- Purpose: brings outlet pressure to the chamber under a regulator's diaphragm. At high flow it should read low, so that the valve opens further.
- It sits in a hole from the chamber's floor down to the outlet passage. Datum: that floor, depths measured down.
- Hole: reamed to 3.00, with a 4.2 counterbore 1 deep at the floor.
- The passage's roof is 7.9 down. Air runs along it, across the hole.
- The diaphragm comes within 0.4 of the floor, so nothing may stand above it.
- Must never work loose into the air line. Air up to 10 bar, oily, 0–80 °C.
- 8,000 a year.

A plain hole in the roof would read the wall pressure. A mouth that stands in the stream makes the air speed up round it and so reads lower as flow rises. The tube ends 8.6 mm below the floor, about 0.7 mm into the passage.

That depth must repeat from unit to unit, so a 4 mm head stops on the counterbore's step. The head is 0.8 mm thick and lies 0.2 mm under the floor, clear of the diaphragm. It also keeps the tube from dropping into the outlet.

The shank is 3.02 mm in a 3.00 mm hole, a light press fit, with a 0.8 mm taper to start it. A 2 mm bore leaves a wall of 0.5 mm. Brass bar suits it: it is turned, drilled and parted off in one set-up, and does not rust in damp air.

CAD program (CadQuery, mm):

```python
"""Aspirator tube. Its end stands in the jet along the outlet's roof, whose suction opens the valve further as the flow rises.

Z = 0 is that lower end and Z points up; the chamber's floor, the brief's datum, lies at Z = 8.6.
"""

import cadquery as cq

ASPIRATOR_L = 7.6
ASPIRATOR = [(1.4, 0), (1.51, 0.8), (1.51, ASPIRATOR_L), (2, ASPIRATOR_L), (2, ASPIRATOR_L + 0.8)]  # pressed in up to its head
ASPIRATOR_BORE = 2

result = (
    cq.Workplane("XZ")
    .polyline([(0, 0), *ASPIRATOR, (0, ASPIRATOR_L + 0.8)])
    .close()
    .revolve(360, (0, 0, 0), (0, 1, 0))
    .faces(">Z")
    .workplane()
    .hole(ASPIRATOR_BORE)
)
```
